Design the top cover of a benchtop tube shaker, 2,000 a year. Places (x, y) are from the case's centre, y to the rear; heights are from the bench.

- Side shell: 220 × 318 mm, 2.5 mm walls, edge at 122.5, curving down from y −48 on an 80 mm radius into a 31° slope.
- Four pillars end at 93: (±92, −66), (±63, 147).
- Four 10 mm posts pass through at (±57, 31.5 ± 22), orbiting on a 1.5 mm radius. Their platform's skirt, 142 mm wide inside, hangs down to 122.5.
- Two 12 mm lid pins: (±65, 108), shoulders at 122.
- Drain hose, 9 mm bore: (−57, 122).
- Control panel: centre (0, −113) at 115.3, sloping 39°, under a 174 × 90 mm film. A 105.5 × 67 mm touchscreen sits 18 mm left, two key plungers 60 mm right, 33.5 apart.
- Screen bracket: screws at (±55, −143.7) and (±55, −62.7), heights 80.3 and 120.

Mains runs underneath. A 50 ml spill mustn't get in, even with the drain blocked.

The brief asks for a lid to the case that also catches a spill. I mould it in flame-retardant PC-ABS with 2.5 mm walls, because folded sheet would put seams in the wet area.

A deck is sunk 13 mm below the top. The posts pass through one opening of 132 × 62 mm, which leaves them about 2.5 mm when they orbit. A kerb round it stands 4.5 mm above the deck and 1 mm higher than the skirt's lower edge, so drips land outside it. Up to the kerb the deck holds 174 cm² × 4.5 mm + 77 cm² × 3 mm, about 100 ml.

With the drain blocked, 50 ml stands about 2.5 mm deep. The pins' holes are therefore in bosses 3 mm high. Water reaches them at 174 cm² × 3 mm + 77 cm² × 1.5 mm, about 64 ml, so that is the most the deck keeps out of the case, not the 100 ml up to the kerb. The drain has a 7 mm bore, and its 10 mm spigot stretches the 9 mm hose.

The screen's window is 101 × 58.5 mm at the face and narrows inwards, which leaves at least 2.5 mm all round to bond the screen from behind. Bosses reach down to the pillars and the bracket.

The part in CadQuery (millimetres):

```python
"""Cover."""

import math
import cadquery as cq

WIDTH, DEPTH, WALL = 220, 318, 2.5
FRONT_BOW, FRONT_R, REAR_R = 600, 30, 22
BASE_Z = 33
RIM_Z = 132
BROW_Y, BROW_R, SLOPE = -48, 80, 31  # where the top rolls into the sloping front
BAND, BEVEL = 9.5, 4.8  # the cover's edge above the seam
SEAM_Z = RIM_Z - BAND
TRAY_W, TRAY_FRONT, TRAY_REAR, TRAY_R, DECK_Z = 197, -53, 137, 20, 119
COLLAR, COLLAR_Z = (150, 110), 120.5
OPENING, KERB_Z, KERB_T = (132, 62), 123.5, 1.6  # the kerb keeps a spill on the deck out of the drive's opening
DRAIN = (-57, 122)
DRAIN_BORE = 7
SPIGOT_D = 10
SPIGOT_Z = 103
PINS = [(-65, 108), (65, 108)]
PIN_D = 12
PIN_Z = 122
PILLARS, PILLAR_L = [(-92, -66), (92, -66), (-63, 147), (63, 147)], 60
PANEL_TILT = 39
SIN, COS = math.sin(math.radians(PANEL_TILT)), math.cos(math.radians(PANEL_TILT))
PANEL = cq.Plane(origin=(0, -113, 115.3), xDir=(1, 0, 0), normal=(0, -SIN, COS))
FASCIA_W = 174
FASCIA_LOW = -45.5
FASCIA_HIGH = 44.5
FASCIA_SAG = 4
FASCIA_R = 10
SCREEN_X, WINDOW = -18, (101, 58.5)
KEY_X = 60
KEY_PITCH = 33.5
KEYS = [(KEY_X, -KEY_PITCH / 2), (KEY_X, KEY_PITCH / 2)]  # run/stop, short mix
DISPLAY = (105.5, 67, 6.5)
BRACKET_T = 1.2
BRACKET_N = -13.4
BRACKET_LOW = -40
BRACKET_HIGH = 23
BRACKET_FLANGES = (13, 29)
BRACKET_SCREW = (55, 5)
BLOCK_Y, THROW = 30, 1.5  # a 3 mm orbit
AXIS_Y = BLOCK_Y + THROW


def frustum(low, high):
    return cq.Solid.makeLoft([low, high], True)


def rounded(size, r, at):
    plan = cq.Workplane("XY", origin=at).rect(*size).val()
    return plan.fillet2D(r, plan.Vertices())


def rod(d, at, start, end):
    return cq.Solid.makeCylinder(d / 2, abs(end - start), cq.Vector(*at, min(start, end)))


def peg(d, at, root, tip, draft=1):
    """An upright round boss, or a core pin, d across at its tip."""
    wide = d / 2 + abs(tip - root) * math.tan(math.radians(draft))
    return cq.Solid.makeCone(wide, d / 2, abs(tip - root), cq.Vector(*at, root), cq.Vector(0, 0, tip - root))


def rib(size, at, root, tip, draft=0.6, r=0.3):
    """An upright rib or pad with this size at its tip."""
    more = abs(tip - root) * math.tan(math.radians(draft))
    return frustum(rounded([s + 2 * more for s in size], r + more, (*at, root)), rounded(size, r, (*at, tip)))


def case_plan(inset, front, z):
    """The case seen from above, drawn in by inset and its bowed front by front more."""
    w, nose, bow = WIDTH / 2 - inset, -DEPTH / 2 + inset + front, FRONT_BOW - inset
    corner = nose + bow - math.sqrt(bow ** 2 - w ** 2)
    plan = (
        cq.Workplane("XY", origin=(0, 0, z))
        .moveTo(-w, corner)
        .threePointArc((0, nose), (w, corner))
        .lineTo(w, DEPTH / 2 - inset)
        .lineTo(-w, DEPTH / 2 - inset)
        .close()
        .val()
    )
    plan = plan.fillet2D(FRONT_R - inset, [v for v in plan.Vertices() if v.Center().y < 0])
    return plan.fillet2D(REAR_R - inset, [v for v in plan.Vertices() if v.Center().y > 0])


def under_top(depth=0, drop=0):
    """All that lies under the top's side profile, taken depth further in and drop lower."""
    a, r = math.radians(SLOPE), BROW_R - depth

    def on_brow(angle):
        return BROW_Y - r * math.sin(angle), RIM_Z - BROW_R - drop + r * math.cos(angle)

    start, end = on_brow(0), on_brow(a)
    far = end[0] - 180 * math.cos(a), end[1] - 180 * math.sin(a)
    return (
        cq.Workplane("YZ", origin=(-WIDTH, 0, 0))
        .moveTo(*start)
        .threePointArc(on_brow(a / 2), end)
        .lineTo(*far)
        .lineTo(far[0], -20)
        .lineTo(DEPTH, -20)
        .lineTo(DEPTH, start[1])
        .close()
        .extrude(2 * WIDTH)
    )


def fascia_plan(grow=0):
    w, low, high = FASCIA_W / 2 + grow, FASCIA_LOW - grow, FASCIA_HIGH + grow
    plan = (
        cq.Workplane("XY")
        .moveTo(-w, low + FASCIA_SAG)
        .threePointArc((0, low), (w, low + FASCIA_SAG))
        .lineTo(w, high - FASCIA_SAG)
        .threePointArc((0, high), (-w, high - FASCIA_SAG))
        .close()
        .val()
    )
    return plan.fillet2D(FASCIA_R + grow, plan.Vertices())


def on_panel(u, v, n=0):
    return PANEL.toWorldCoords((u, v, n))


BRACKET_KNEES = on_panel(0, BRACKET_LOW, BRACKET_N), on_panel(0, BRACKET_HIGH, BRACKET_N)
BRACKET_SCREWS = [
    (x, knee.y + way * (flange - BRACKET_SCREW[1]), knee.z)
    for knee, flange, way in zip(BRACKET_KNEES, BRACKET_FLANGES, (-1, 1))
    for x in (-BRACKET_SCREW[0], BRACKET_SCREW[0])
]


def runs_on(edge, *solids):
    """Whether the edge runs on the surface of each of these solids."""
    middle = cq.Vertex.makeVertex(*edge.positionAt(0.5).toTuple())
    return all(s.Shells()[0].distance(middle) < 0.01 for s in solids)


def cover_body(depth=0):
    """The cover as a solid, depth under its outer face: bevelled top, screen pod, sunken deck and its collar."""
    block = (
        cq.Workplane("XY")
        .add(case_plan(depth - 0.65, 0, 50))
        .toPending()
        .extrude(RIM_Z, taper=0.52)
        .intersect(under_top(depth))
    )
    block = (
        block.faces()
        .filter(lambda f: f.normalAt().z > 0.5)
        .edges()
        .filter(lambda e: abs(e.Center().x) > 60 or abs(e.Center().y) > 150)
        .chamfer(BEVEL - depth / 2)
    )
    place = cq.Location(PANEL) * cq.Location((0, 0, -depth))
    pod = frustum(
        fascia_plan(8.5 - depth).moved(cq.Location((0, 0, -25)) * place),
        fascia_plan(1.5 - 0.8 * depth).moved(place),
    )
    body = block.union(pod)
    if not depth:
        body = body.edges().filter(lambda e: runs_on(e, block.val(), pod)).fillet(2.5)
    tray_size = TRAY_W + 2 * depth, TRAY_REAR - TRAY_FRONT + 2 * depth
    tray = (
        cq.Workplane("XY")
        .add(rounded(tray_size, TRAY_R + depth, (0, (TRAY_FRONT + TRAY_REAR) / 2, RIM_Z + 1)))
        .toPending()
        .extrude(DECK_Z - depth - RIM_Z - 1, taper=15)
        .edges("<Z")
        .fillet(6 + depth)
    )
    collar = rib([s - 2 * depth for s in COLLAR], (0, AXIS_Y), DECK_Z - depth - 1, COLLAR_Z - depth, 30, 12 - depth)
    return body.cut(tray).union(collar)


def cover_openings():
    """Screen window, key holes, platform opening, pin holes and drain, all open toward the top."""
    w, h = WINDOW
    window = frustum(
        rounded((w - 0.8, h - 3.4), 1.6, (SCREEN_X, -1.4, -WALL - 0.5)),
        rounded((w + 0.1, h + 0.6), 2.1, (SCREEN_X, 0.25, 0.5)),
    )
    keys = [peg(10.5, (k.x, k.y), k.z + 8, k.z - 8, 1.5) for k in (on_panel(*k, -WALL / 2) for k in KEYS)]
    pins = [peg(5.3, p, PIN_Z + 1, DECK_Z - WALL - 1) for p in PINS]
    drain = peg(DRAIN_BORE, DRAIN, DECK_Z + 1, SPIGOT_Z - 0.5, 0.6)
    opening = rib(OPENING, (0, AXIS_Y), KERB_Z + 1, COLLAR_Z - WALL - 1, 1, 8)
    return [window.moved(cq.Location(PANEL)), *keys, *pins, drain, opening]


def under_seam():
    """All below the cover's edge, but for the room of its sunken deck."""
    room = rib(
        (TRAY_W + 2 * WALL, TRAY_REAR - TRAY_FRONT + 2 * WALL),
        (0, (TRAY_FRONT + TRAY_REAR) / 2),
        RIM_Z,
        DECK_Z - 2 * WALL,
        r=TRAY_R,
    )
    return under_top(drop=BAND).cut(room)


inner_x, inner_y = WIDTH / 2 - WALL, DEPTH / 2 - WALL
cover = cover_body().cut(cover_body(WALL)).cut(under_seam())
for p in PINS:
    cover = cover.union(peg(PIN_D + 0.5, p, DECK_Z - 1, PIN_Z, 10))
cover = cover.union(rib([s + 2 * KERB_T for s in OPENING], (0, AXIS_Y), COLLAR_Z - 1, KERB_Z, 1, 8 + KERB_T))
cover = cover.union(peg(SPIGOT_D, DRAIN, DECK_Z - 1, SPIGOT_Z, 0.6))

# bosses and ribs
bosses = [peg(9.5, p, RIM_Z, BASE_Z + PILLAR_L, 0.6) for p in PILLARS]
bosses += [peg(5.2, (x, y), z + 16, z + BRACKET_T / 2) for x, y, z in BRACKET_SCREWS]
for y in (-20, 70):  # these locate the cover in the shell
    bosses += [rib((3.6, 1.3), (s * (inner_x - 2.3), y), RIM_Z, SEAM_Z - 3) for s in (-1, 1)]
    bosses += [rib((3, 1.2), (s * (inner_x - 0.5), y), RIM_Z, SEAM_Z + 0.5) for s in (-1, 1)]
bosses += [rib((1.3, 3.6), (0, inner_y - 2.3), RIM_Z, SEAM_Z - 3), rib((1.2, 3), (0, inner_y - 0.5), RIM_Z, SEAM_Z + 0.5)]
for side in (-1, 1):  # and these the display
    edge = on_panel(SCREEN_X + side * (DISPLAY[0] / 2 + 1), 0, -WALL)
    bosses.append(rib((1.3, 8), (edge.x, edge.y), edge.z + 6, edge.z - 7))

inside = cq.Workplane("XY")
for boss in bosses:
    inside = inside.union(boss)
inside = inside.intersect(cover_body(WALL / 2))

bores = [rod(5, p, BASE_Z + PILLAR_L, BASE_Z + PILLAR_L + 8) for p in PILLARS]
bores += [peg(4, p, BASE_Z + PILLAR_L, RIM_Z, 0.6) for p in PILLARS]
bores += [peg(1.7, (x, y), z, z + 6.8, 0.5) for x, y, z in BRACKET_SCREWS]
for bore in bores:
    inside = inside.cut(bore)

cover = cover.union(inside)
for opening in cover_openings():
    cover = cover.cut(opening)

result = cover
```
